To strip the tip off a hand pipette, a button's push of 20 N has to travel 7 mm down through the handle to a removable arm, and this rod carries it. With the underside of its guide in the handle as datum (2.8 mm bore, 3 mm long), the button holds the rod from 51 to 60 mm above, over a washer with a 2.7 mm bore, and the arm's collar has a conical seat 29 mm below, 1.3 mm wide at its floor and opening to 2.58 mm over 1.6 mm. The collar also has two springy barbs, 2.1 mm apart, 13 mm below the datum, which must hold the arm yet let go at a pull of about 16 N; a spring lifts button and rod with 7.5 N, so the rod must come to rest against the guide's underside, and it goes in from below, 50,000 times a year.

The rod is a 2.5 mm wire, 89 mm long, which passes the washer and the guide with 0.2 and 0.3 mm to spare. It is turned from straightened wire on a sliding-head lathe, the cheapest way to make 50,000: the neck and groove need a lathe anyway, and this one also points, knurls and cuts off the rod in the same run. The end inside the button is knurled for hold. Stainless 304 needs no coating.

The lower end tapers to 1.3 mm over 1.5 mm. It finds the collar's seat and pushes there, so the barbs carry none of the 20 N.

For the barbs there is a neck 2 mm across, 16 mm from the point. They catch 0.2 mm deep. The neck's lower flank is at 45°, so a firm pull makes them ride out.

A groove of 1.9 mm, 28.5 mm from the point, takes a standard E-clip that stops the rod under the guide. Above the point, this is the thinnest section: 20 N on 2.8 mm² is 7 MPa, leaving out any bending from the arm. Buckling isn't near either, since 89 mm of 2.5 mm steel, free to tilt at both ends, bears about 460 N.

The model, in OpenSCAD:

```openscad
// Ejector rod. Knurled inside the ejector button. Its point finds the arm's collar,
// whose barbs snap into the neck and ride out over its 45 degree flank.
// z runs up from the rod's point, which rests 29 mm below the guide's underside.
// HOLLOW_Z (that underside) and EJECT_ROD_Z (the point) are heights in the handle.

$fn = 96;

HOLLOW_Z = 35;
ROD_D = 2.5;
POINT = 0.3;
EJECT_ROD_Z = 6;
EJECT_ROD_L = 89;
EJECT_END_D = 1.3;
EJECT_POINT_L = 1.5;
// from the rod's point
NECK_D = 2;
NECK_Z = 16;
NECK_L = 1.2;
CLIP_GROOVE = 1.9;
CLIP_GROOVE_W = 0.55;
CLIP_H = 0.5;
CLIP_Z = HOLLOW_Z - CLIP_H;

eps = 0.01;

r = ROD_D / 2;
neck = NECK_D / 2;
clip = CLIP_Z - EJECT_ROD_Z;

module ring_section(r0, r1, z0, z1) {
    translate([r0, z0])
        square([r1 - r0, z1 - z0]);
}

module rod() {
    rotate_extrude()
        difference() {
            polygon([
                [0, 0],
                [EJECT_END_D / 2, 0],
                [r, EJECT_POINT_L],
                [r, EJECT_ROD_L - POINT],
                [r - POINT, EJECT_ROD_L],
                [0, EJECT_ROD_L]
            ]);
            // neck, its 45 degree flank towards the point
            polygon([
                [r + eps, NECK_Z - r + neck - eps],
                [r + eps, NECK_Z + NECK_L],
                [neck, NECK_Z + NECK_L],
                [neck, NECK_Z]
            ]);
            // clip groove
            ring_section(CLIP_GROOVE / 2, ROD_D, clip, clip + CLIP_GROOVE_W);
        }
}

rod();
```
